- Rigid root of a soft, air-driven finger. It holds the finger in the palm and lines up its optics.
- Datum: socket mouth z = 0, z toward the tip, y toward the back.
- Socket: radius 9.4 mm about y = 0.5 on the back, flanks at x = ±9.4, floor at y = -9.8.
- Six 3 mm lamps, 4.5 mm long with 3.2 x 0.7 mm flanges, their backs at z = -12, at (±3.2, 4.9), (±5.4, -0.4) and (±6.9, -6.9). No stray light may pass between them.
- Soft 3 x 3 mm guides meet the domes at z = -7.5. A 0.5 mm barb on each must catch.
- Cloth sleeve: radius 7.9 about y = 0.5, flat at y = -7.4; it pulls with 28 N.
- The finger's rubber is poured into the cup round a steel moulding core, whose 6.1 mm shank passes the centre. A 6 mm air tube, glued into the rubber, then takes its place.
- From behind: a cover with 2 x 2 mm pins at (±3.3, -4.8), and a 2.2 mm tapping screw at (0, -7.3), 5 mm deep.
- Bending: 0.17 N m.
- Make 50 yearly.

Stray light decides the material: carbon-black PA12, in which each lamp has its own dark bore. Printed upright in nylon powder, the bores come out round.

The outline follows the socket with 0.2 mm of play, round on one side and square on the other, so it fits one way only. The cup runs from z = -12 to -1. Its floor is 6.5 mm thick, which houses the lamps and backs the rubber that, with the glued air tube, closes the air chamber. Above it, a seat 4.5 mm deep takes the sleeve's bond.

Lamp bores are 3.3 mm and flange seats 3.5 mm, since printed holes come out small. In front of each dome a 3 x 3 mm pocket with an undercut catches the guide's barb. Inside the chamfered edges, the thinnest wall beside the centre hole is about 0.6 mm, at the middle lamps' flanges.

The centre hole is drilled to 6.1 mm, because a steel core doesn't give. The core's shank has the same nominal size, and is polished down until it slides. The screw has a 1.7 mm pilot, 5.6 mm deep.

CAD program (CadQuery, mm):

```python
"""Root cup."""

import math
import cadquery as cq

SIDES = (1, -1)
ROOT = 12  # length in the socket
CUP_R, CUP_LOW, CUP_CORNER_R, CUP_EDGE = 9.2, -9.6, 1, 0.4
CUP_FLOOR, CUP_RIM = -5.5, -1
CUP_KEYWAY = 1.6  # opens the two corner pockets to the rubber
SEAT_PLAY, SEAT_LEAD_IN = 0.3, 0.2  # round lamps and pins, and over the flanges; printed holes come out up to 0.2 small
PILOTS, PILOT_D, PILOT_L = [(side * 3.3, -4.8) for side in SIDES], 2, 2  # two pins of the cover
ROOT_SCREW_Y = -7.3
ROOT_PILOT = 1.7
ROOT_PILOT_L = 5.6
STUB_D = 6
STUB_SEAT = 6.1  # through the cup's floor and on into the rubber; it passes the chamber's core, and leaves room for the air tube's adhesive
SLEEVE_R = 7.9
SLEEVE_Y = 0.5
SLEEVE_CORNER_R = 4
GUIDE = 3
CATCH_H, CATCH_RAMP, CATCH_LAND = 0.5, 0.7, 0.3  # both ends of a guide are thickened, and catch in the root cup
GUIDES = {"top": (3.2, 4.9), "middle": (5.4, -0.4), "bottom": (6.9, -6.9)}  # x and y of the legs
LAMP_D, LAMP_H, FLANGE_D, FLANGE_H = 3, 4.5, 3.2, 0.7  # T-1 package with the narrow flange

LAMP_PLACES = [(side * x, y, -ROOT) for side in SIDES for x, y in GUIDES.values()]


def cup_body():
    """Round on the back and square on the palm side, so that it fits its socket one way only."""
    return (
        cq.Workplane("XY", origin=(0, 0, -ROOT))
        .moveTo(CUP_R, SLEEVE_Y)
        .threePointArc((0, SLEEVE_Y + CUP_R), (-CUP_R, SLEEVE_Y))
        .lineTo(-CUP_R, CUP_LOW)
        .lineTo(CUP_R, CUP_LOW)
        .close()
        .extrude(ROOT + CUP_RIM)
        .edges("|Z")
        .edges("<Y")
        .fillet(CUP_CORNER_R)
    )


def sleeve_seat(height):
    """Three quarters of a ring round the guides' four upper legs, closed by two flanks and a flat strip inside the two lowest."""
    reach, corner = SLEEVE_R * math.sqrt(0.5), SLEEVE_R * math.tan(math.radians(22.5))
    return (
        cq.Workplane("XY", origin=(0, 0, CUP_FLOOR))
        .moveTo(reach, -reach)
        .threePointArc((0, SLEEVE_R), (-reach, -reach))
        .lineTo(-corner, -SLEEVE_R)
        .lineTo(corner, -SLEEVE_R)
        .close()
        .extrude(height)
        .edges("|Z")
        .edges("<Y")
        .fillet(SLEEVE_CORNER_R)
        .translate((0, SLEEVE_Y, 0))
    )


def guide_catch():
    """A barb at the end of a guide, on its side toward the back (+y), with its ramp toward the lamp."""
    return (
        cq.Workplane("YZ", origin=(0, GUIDE / 2, LAMP_H))
        .polyline([(0, 0), (CATCH_H, CATCH_RAMP), (CATCH_H, CATCH_RAMP + CATCH_LAND), (0, CATCH_RAMP + CATCH_LAND)])
        .close()
        .extrude(GUIDE / 2, both=True)
    )


def lamp_seat():
    """The bore of one lamp, and the pocket of its guide above it."""
    lamp_r, flange_r = (LAMP_D + SEAT_PLAY) / 2, (FLANGE_D + SEAT_PLAY) / 2
    bore = (
        cq.Workplane("XZ")
        .polyline([
            (0, 0),
            (flange_r + SEAT_LEAD_IN, 0),
            (flange_r, SEAT_LEAD_IN),
            (flange_r, FLANGE_H + SEAT_PLAY),
            (lamp_r, FLANGE_H + SEAT_PLAY),
            (lamp_r, LAMP_H),
            (0, LAMP_H),
        ])
        .close()
        .revolve(360, (0, 0), (0, 1))
    )
    pocket = cq.Workplane("XY", origin=(0, 0, LAMP_H)).box(
        GUIDE, GUIDE, ROOT + CUP_FLOOR - LAMP_H, centered=(True, True, False)
    )
    return bore.union(pocket).union(guide_catch())


def cup_hollow():
    """The sleeve's seat, and the pockets of the two lowest legs beside it."""
    x, y = GUIDES["bottom"]
    height = CUP_RIM - CUP_FLOOR
    floor = cq.Workplane("XY", origin=(0, 0, CUP_FLOOR))
    pockets = floor.pushPoints([(side * x, y) for side in SIDES]).rect(GUIDE, GUIDE).extrude(height)
    keyways = (
        floor.pushPoints([(side * (x - GUIDE / 2), y + GUIDE / 2) for side in SIDES])
        .polygon(4, CUP_KEYWAY * math.sqrt(2))
        .extrude(height)
    )
    return sleeve_seat(height).union(pockets).union(keyways)


def stub_seat():
    """The bore for the stub, with a chamfered mouth."""
    return (
        cq.Workplane("XZ", origin=(0, 0, -ROOT))
        .polyline([
            (0, 0),
            (STUB_D / 2 + CUP_EDGE, 0),
            (STUB_SEAT / 2, CUP_EDGE),
            (STUB_SEAT / 2, ROOT),
            (0, ROOT),
        ])
        .close()
        .revolve(360, (0, 0), (0, 1))
    )


def make_root_cup():
    """Carbon-black nylon. Its floor backs the rubber, and holds each lamp in line with its guide's core in a dark bore of its own.
    The guides' ends catch in their pockets and are bedded there in stiff silicone paste, which seals the bores against the pour."""
    cup = cup_body().cut(cup_hollow())
    seat = lamp_seat()
    for place in LAMP_PLACES:
        cup = cup.cut(seat.translate(place))
    base = cq.Workplane("XY", origin=(0, 0, -ROOT))
    pilots = base.pushPoints(PILOTS).circle((PILOT_D + SEAT_PLAY) / 2).extrude(PILOT_L + 2 * SEAT_PLAY)
    screw = base.pushPoints([(0, ROOT_SCREW_Y)]).circle(ROOT_PILOT / 2).extrude(ROOT_PILOT_L)
    return cup.cut(pilots).cut(stub_seat()).cut(screw)


result = make_root_cup()
```
